Our customer wires his gear on the bench, then puts it into a control cabinet as one unit. We need what carries it.

The gear covers 225 x 300 and weighs 12 kg. The cabinet's door opening is 260 x 360, and the unit goes straight in through it once the shelf on the right wall, which reaches 41.5 into the opening, is unbolted. Inside, where it is 397 high, four M8 tapped spacers stand on the back wall, 210 apart across and 328 apart in height, centred on the opening. They take serrated flange bolts with heads 18 across. One person fits it alone, so it shouldn't have to be held up while all the bolts are started. At 400 V it also needs a sound metal path to the spacers.

Flat sheet is enough: 304, 1.9 thick, laser cut with no bends. Bare stainless gives the bolts and spacers metal to bite on, with no paint to scrape off.

At 250 x 350 it passes the opening with 5 a side, and the corners are cut off by 10. The gear's 300 fits between the upper and lower bolt heads, which are 310 apart.

The four fixing holes are slots 9 wide, open at the top and bottom edges. With the lower bolts started, the fitter drops the plate onto them and has a hand free for the upper two. With the plate's own 1.3 kg the lower pair then carries 131 N, or 65 N each: 4.3 MPa of bearing on 8 x 1.9. The 18 heads cover the slots well. Five further holes, one of 5.5 and four of 6.5, are cut in the same pass.

CAD program (FreeCAD, mm):

```python
"""Mounting plate, drawn lying on its back about its middle; y points up once it hangs in the cabinet."""

import FreeCAD as App
import Part
from FreeCAD import Vector

HEAVY_SHEET = 1.9
PLATE_W, PLATE_H, PLATE_CORNER = 250, 350, 10
PLATE_HOLES = [(38, 161, 5.5), (106, 109, 6.5), (106, -2, 6.5), (101, -117, 6.5), (30, -117, 6.5)]  # x, y, diameter
SPACER_PITCH = (210, 328)
M8_CLEAR = 9

w, h, c = PLATE_W / 2, PLATE_H / 2, PLATE_CORNER
outline = Part.makePolygon([
    Vector(-w + c, -h, 0),
    Vector(w - c, -h, 0),
    Vector(w, -h + c, 0),
    Vector(w, h - c, 0),
    Vector(w - c, h, 0),
    Vector(-w + c, h, 0),
    Vector(-w, h - c, 0),
    Vector(-w, -h + c, 0),
    Vector(-w + c, -h, 0),
])
plate = Part.Face(outline).extrude(Vector(0, 0, HEAVY_SHEET))

# open slots: it stands on the lower bolts while the upper go in
r = M8_CLEAR / 2
s = (PLATE_H - SPACER_PITCH[1]) / 2
slot_wire = Part.Wire([
    Part.Arc(Vector(-r, -s, 0), Vector(0, -s - r, 0), Vector(r, -s, 0)).toShape(),
    Part.LineSegment(Vector(r, -s, 0), Vector(r, s, 0)).toShape(),
    Part.Arc(Vector(r, s, 0), Vector(0, s + r, 0), Vector(-r, s, 0)).toShape(),
    Part.LineSegment(Vector(-r, s, 0), Vector(-r, -s, 0)).toShape(),
])
slot = Part.Face(slot_wire).extrude(Vector(0, 0, HEAVY_SHEET))
for x in (-SPACER_PITCH[0] / 2, SPACER_PITCH[0] / 2):
    for y in (-h, h):
        plate = plate.cut(slot.translated(Vector(x, y, 0)))

for x, z, diameter in PLATE_HOLES:
    plate = plate.cut(Part.makeCylinder(diameter / 2, HEAVY_SHEET, Vector(x, z, 0)))

result = plate
Part.show(result)
```
